Each pole of a 125 A, 1,000 V fuse switch is enclosed by two halves that meet at Z = 0. One part must serve as both. Origin on the rotor's axis, X forward, Y up, mm.
- Pole 35 wide; mounting plate at X -30.5.
- Rotor journals 24.6 across, through both sides.
- Terminals: palms 20 x 3, front at X 6; knives 3 thick at Z +-6.8.
- Fuse straps 22 x 3, front at X 42, bolts at Y +-47; link 110 long, 31 across.
- Rod sleeves, 5 across, at (-10, 34.5) and (10, -34.5).
- Arc plates, 1 thick, three a gap, on radius 29: centred on bearings 66 and -55 degrees at Z > 0, -127 and 11 at Z < 0.
- Partition, 1 thick, at Z 0.
- Vent caps close top and bottom behind X 29.5, and their shields line the fuse chamber at Y +-56.7 from X 30.9 to 60.5; a snap-on cover closes the front at X 68.5, and at X 71.5 within Y +-35.
- Feet, 1.5 thick, run from the mounting plate to X -18.5 between shell and vent caps, inner faces at Y +-31.
- Heat: 16 W a pole.
- 80,000 a year.

The contents go in from the side, so the pole splits at its middle plane. The second half is the first turned over about X, and every feature has to work both ways. A peg above the middle meets a socket below it, and the rear seam has a tongue above and a rebate below. There are four tubes for the two rods, and four combs of which each half fills two.

Flame-retardant PA6-GF30 is moulded with 2 mm walls and 0.6 degrees of draft; every rib stands along the pull. Outside the vent caps' shields the top and bottom walls are only 1.3 mm, and 0.8 mm under the cooling grooves. The rotor runs in a 25 mm bore. Walls of 2 mm leave 31 mm inside, so a bay 0.6 mm deep in each half gives the link its play. Ribs hold the knives and straps against turning and centre the nuts, and others stop 0.55 mm from the seam to hold the partition. Heat leaves through three slots at the top and three at the bottom of each half, near the front.

The model, in CadQuery:

```python
"""Pole shell."""

from math import radians, sqrt, tan
import cadquery as cq

DRAFT = 0.6
WALL = 2
PLAY = 0.2
HALF = 17.5                     # half the width of a module
INNER = HALF - WALL
AXIS = 30.5                     # rotor axis, from the mounting face
STEP, LOW, HIGH = 29.5, 43, 58
SEAM, SEAM_JOG, JOG_Y = 68.5, 3, 36
SLOT_PITCH = 5.2
NOTCH_X, NOTCH_Y = -20, 32.5
ROD_X, ROD_Y, ROD_HOLE, ROD_TUBE = 10, 34.5, 5.2, 8
BULKHEAD, PEG_Y = 34.5, 8       # wall between contacts and fuse
CAP_TOP = 51
SHIELD_X = 30.9
SHIELD_Y = 56.7
SHIELD_END = 60.5
JOURNAL = 12.3
REAR_WALL = 2.3
LAP = 2.5
BAR_T = 3
BAR_W = 20
PALM_X, PALM_END, FOLD = 6, 34.5, (27, 46)
KNIFE = 6.8
KNIFE_OUT = KNIFE + BAR_T / 2
SEAT_X, SEAT_W, STRAP_FOLD = 42, 22, (-28, -16)
FUSE_A4 = 94
FUSE_L = 47
TAG_W = 19
NUT_T = 6.8
SPLITTER_T, SPLITTER_PITCH, COMB_R, COMB_T, PARTITION_T = 1, 6, 29, 1.8, 1
CHUTES = {1: (66, -55), -1: (127, -11)}  # by shell: each stands between a knife and the open blade
FOOT_T = 1.5
SNAP_Y, SNAP_L, SNAP_W = 45, 11, 6


def level(z):
    return cq.Workplane("XY", origin=(0, 0, z))


def flipped(points):
    """A half outline, closed by its mirror image in the X axis."""
    return [*points, *((x, -y, *r) for x, y, *r in reversed(points))]


def outline(points, z, inset=0):
    """A wire at height z through corners (x, y) or (x, y, radius), moved inwards by inset."""
    corners = [cq.Vector(p[0], p[1], 0) for p in points]
    area = sum(a.cross(b).z for a, b in zip(corners, corners[1:] + corners[:1]))
    side = 1 if area > 0 else -1
    path = []
    for i, point in enumerate(points):
        u = (corners[i] - corners[i - 1]).normalized()
        v = (corners[(i + 1) % len(corners)] - corners[i]).normalized()
        turn, spread = side * u.cross(v).z, 1 + u.dot(v)
        inwards = cq.Vector(-u.y - v.y, u.x + v.x, 0) * (side / spread)
        corner = corners[i] + inwards * inset + cq.Vector(0, 0, z)
        if len(point) == 3:
            r = point[2] - inset if turn > 0 else point[2] + inset
            reach = r * abs(turn) / spread
            middle = corner + (v - u).normalized() * (r / sqrt(spread / 2) - r)
            path.append([corner - u * reach, middle, corner + v * reach])
        else:
            path.append([corner])
    edges = []
    for a, b in zip(path, path[1:] + path[:1]):
        if len(a) == 3:
            edges.append(cq.Edge.makeThreePointArc(*a))
        edges.append(cq.Edge.makeLine(a[-1], b[0]))
    return cq.Wire.assembleEdges(edges)


def span(x0, x1, y0, y1):
    return [(x0, y0), (x1, y0), (x1, y1), (x0, y1)]


def drafted(points, amount, z=0):
    """Extrudes an outline at height z so that it narrows away from its plane, with true planes and cones."""
    near = outline(points, z)
    far = outline(points, z + amount, abs(amount) * tan(radians(DRAFT)))
    return cq.Workplane(obj=cq.Solid.makeLoft([near, far], True))


def post(radius, angle=DRAFT):
    """A round post from the floor down to the seam."""
    tip = radius - INNER * tan(radians(angle))
    return cq.Workplane(obj=cq.Solid.makeCone(tip, radius, INNER))


SPLITTERS = {side: [middle + k * SPLITTER_PITCH for middle in middles for k in (-1, 0, 1)] for side, middles in CHUTES.items()}


def shell_body():
    p = drafted(flipped([(-AXIS, NOTCH_Y), (NOTCH_X, NOTCH_Y), (NOTCH_X, LOW), (STEP, LOW), (STEP, HIGH), (SEAM, HIGH, 1.2),
                         (SEAM, JOG_Y + 1), (SEAM + SEAM_JOG, JOG_Y - 1)]), HALF)
    p = p.edges(">Z").filter(lambda e: abs(e.Center().y) > HIGH - 1 or e.Center().x > SEAM - 1).fillet(0.9)

    # hoods over the terminals
    hood = drafted([(STEP + 1, HIGH - 0.4), (STEP - 0.5, HIGH - 0.4), (STEP - 8.5, CAP_TOP + 0.2), (STEP - 5.8, CAP_TOP + 0.2),
                    (STEP + 1, HIGH - 1.6)], INNER + 0.5)
    p = p.union(hood).union(hood.mirror("XZ"))

    # cooling grooves; they open only in front of the shields
    for start, end, depth in ((STEP - 2, SEAM - 2, 0.5), (SHIELD_END + 0.5, SEAM - 2, 2.6)):
        for i in range(3):
            groove = (cq.Workplane().box(end - start, depth, 2.4, centered=False)
                      .translate((start, HIGH - depth, SLOT_PITCH * (i + 0.5) - 1.2)))
            p = p.cut(groove).cut(groove.mirror("XZ"))

    # seats for terminal shrouds
    seat = level(HALF).polyline(span(STEP - 8.5, STEP - 0.5, 35.5, LOW + 1)).close().extrude(-0.5)
    p = p.cut(seat).cut(seat.mirror("XZ"))

    # locating holes for accessories
    return p.cut(
        level(HALF)
        .pushPoints([(-16.5, -40.5), (15.8, 40), (-26.5, 27.3), (-26.5, -27.3), (28.5, 2.2), (28.5, -2.2)])
        .circle(1.2)
        .extrude(-1.1)
    )


def make_shell():
    """Half a pole."""
    corner_x, corner_y = NOTCH_X + FOOT_T + PLAY, NOTCH_Y - FOOT_T - PLAY
    p = shell_body()

    # contact chamber, fuse chamber and channels for the feet
    for points in (
        [(REAR_WALL - AXIS, corner_y - WALL, 1), (corner_x + WALL, corner_y - WALL, 1), (corner_x + WALL, LOW + 2), (STEP, LOW + 2),
         (STEP, 36, 1), (BULKHEAD, 31, 1)],
        [(BULKHEAD + WALL, 31.8, 1), (SHIELD_X, 37.4, 1), (SHIELD_X, SHIELD_Y, 1), (SHIELD_END + 1, SHIELD_Y, 10), (SEAM + 5, HIGH - WALL)],
    ):
        p = p.cut(drafted(flipped(points), INNER).faces(">Z").edges().fillet(0.5))
    channel = drafted([(-AXIS - 1, corner_y), (corner_x, corner_y, 1), (corner_x, LOW - WALL), (-AXIS - 1, LOW - WALL)], INNER)
    p = p.cut(channel).cut(channel.mirror("XZ"))

    # slots for the vent caps' tongues
    for way in (1, -1):
        p = p.cut(drafted(span(STEP - 1, STEP + 3, way * (LOW + 1.8), way * (LOW + 4.2)), INNER))

    # slot for the fuse strap
    p = p.cut(drafted(span(BULKHEAD - 1, BULKHEAD + 3, STRAP_FOLD[0] - PLAY, STRAP_FOLD[1] + PLAY), KNIFE_OUT + 0.05))

    # the other terminal's ledge, which clamps the partition
    p = p.union(drafted(span(3 - ROD_X, ROD_X - 3, 0.05 - PALM_END, 2 - PALM_END), PARTITION_T / 2 + 0.05 - INNER, INNER))

    # tubes round the tie rods
    tube = post(ROD_TUBE / 2).cut(post(ROD_HOLE / 2, -DRAFT))
    for x in (-ROD_X, ROD_X):
        for y in (-ROD_Y, ROD_Y):
            p = p.union(tube.translate((x, y, 0)))

    # ribs behind the terminal's knife
    p = p.union(drafted(span(3 - ROD_X, ROD_X - 3, ROD_Y - 0.8, ROD_Y + 0.8), KNIFE_OUT + 0.05 - INNER, INNER))
    p = p.union(drafted(span(-4.2, -2, FOLD[0] + 1.5, LOW - PLAY), KNIFE_OUT + 0.05 - INNER, INNER))

    # rib along the edge of the other terminal's palm; it ends short of the joint with the vent cap, for creepage
    p = p.union(drafted(span(PALM_X - BAR_T, PALM_X, 3 - LOW, 1 - PALM_END), BAR_W / 2 + 0.1 - INNER, INNER))

    # pockets for the cover's barbs
    pocket = (level(INNER)
              .polyline(span(SEAM - SNAP_L - 4, SEAM - SNAP_L - 0.05, SNAP_Y - SNAP_W / 2, SNAP_Y + SNAP_W / 2))
              .close().extrude(0.8))
    p = p.cut(pocket).cut(pocket.mirror("XZ"))

    # bay for the fuse's body
    p = p.cut(level(INNER).polyline(span(SEAT_X + 9, SEAM + 5, -FUSE_L / 2 - 5.5, FUSE_L / 2 + 5.5)).close().extrude(0.6))

    # ribs that clamp the partition
    for points in (
        span(1 - AXIS, 4.5 - AXIS, 11.2, 12.8),
        span(1 - AXIS, 4.5 - AXIS, -12.8, -11.2),
        span(BULKHEAD - 4, BULKHEAD + 1, -0.8, 0.8),
    ):
        p = p.union(drafted(points, PARTITION_T / 2 + 0.05 - INNER, INNER))

    # lap of the rear seam, against the mounting plate: a rebate below, a tongue above
    p = p.cut(level(0).polyline(span(1.1 - AXIS, REAR_WALL + 0.1 - AXIS, 3.5 - corner_y, 0)).close().extrude(LAP + 0.1))
    p = p.union(level(0).polyline(span(1.2 - AXIS, REAR_WALL - AXIS, 0.2, corner_y - 3.7)).close().extrude(-LAP))

    # combs for the splitter plates
    root, tip = COMB_T / 2, COMB_T / 2 - 5 * tan(radians(DRAFT))
    comb = (
        cq.Workplane("XZ")
        .polyline([(COMB_R - root, INNER), (COMB_R + root, INNER), (COMB_R + tip, INNER - 5), (COMB_R - tip, INNER - 5)])
        .close()
        .revolve(3 * SPLITTER_PITCH, (0, 0, 0), (0, 1, 0))
    )
    end = (
        cq.Workplane("XZ", origin=(COMB_R, 0, 0))
        .polyline([(0, INNER), (root, INNER), (tip, INNER - 5), (0, INNER - 5)])
        .close()
        .revolve(180, (0, 0, 0), (0, 1, 0))
    )
    comb = comb.union(end.mirror("XZ")).union(end.rotate((0, 0, 0), (0, 0, 1), 3 * SPLITTER_PITCH))
    for middle in sum(CHUTES.values(), ()):
        p = p.union(comb.rotate((0, 0, 0), (0, 0, 1), middle - 1.5 * SPLITTER_PITCH))
    gap = (cq.Workplane().box(4, SPLITTER_T - 0.08, 2.6, centered=(True, True, False))
           .translate((COMB_R, 0, INNER - 5)))
    for angle in sum(SPLITTERS.values(), []):
        p = p.cut(gap.rotate((0, 0, 0), (0, 0, 1), angle))

    # ribs that hold the strap
    for start, reach in ((SEAT_X - 5, SEAT_W / 2 + 0.1), (SEAT_X + 0.05, TAG_W / 2 + 0.3)):
        rib = drafted(span(start, SEAT_X + 2.5, -0.8, 0.8), reach - INNER, INNER)
        for y in (-FUSE_A4 / 2, FUSE_A4 / 2):
            for aside in (-4.4, 4.4):
                p = p.union(rib.translate((0, y + aside, 0)))

    # ribs that centre its nut
    rib = drafted(span(SEAT_X - BAR_T - NUT_T + 0.5, SEAT_X - BAR_T - 0.05, -1, 1), 7.7 - INNER, INNER)
    for y in (-FUSE_A4 / 2, FUSE_A4 / 2):
        p = p.union(rib.translate((0, y, 0)))

    # peg and socket that set the halves to each other
    for y in (PEG_Y, -PEG_Y):
        p = p.union(post(2.3).translate((BULKHEAD + 1, y, 0)))
    p = p.union(cq.Workplane(obj=cq.Solid.makeCone(1, 1.1, 2.5, cq.Vector(BULKHEAD + 1, PEG_Y, -2.5))))
    p = p.cut(level(-3).center(BULKHEAD + 1, -PEG_Y).circle(1.2).extrude(6))

    # journal, tie rods and a hole for a sealing wire
    return p.cut(
        level(INNER)
        .circle(JOURNAL + PLAY)
        .rarray(2 * ROD_X, 2 * ROD_Y, 2, 2)
        .circle(ROD_HOLE / 2)
        .moveTo(SEAM - 0.5, 0)
        .circle(1)
        .extrude(WALL)
    )


result = make_shell()
```
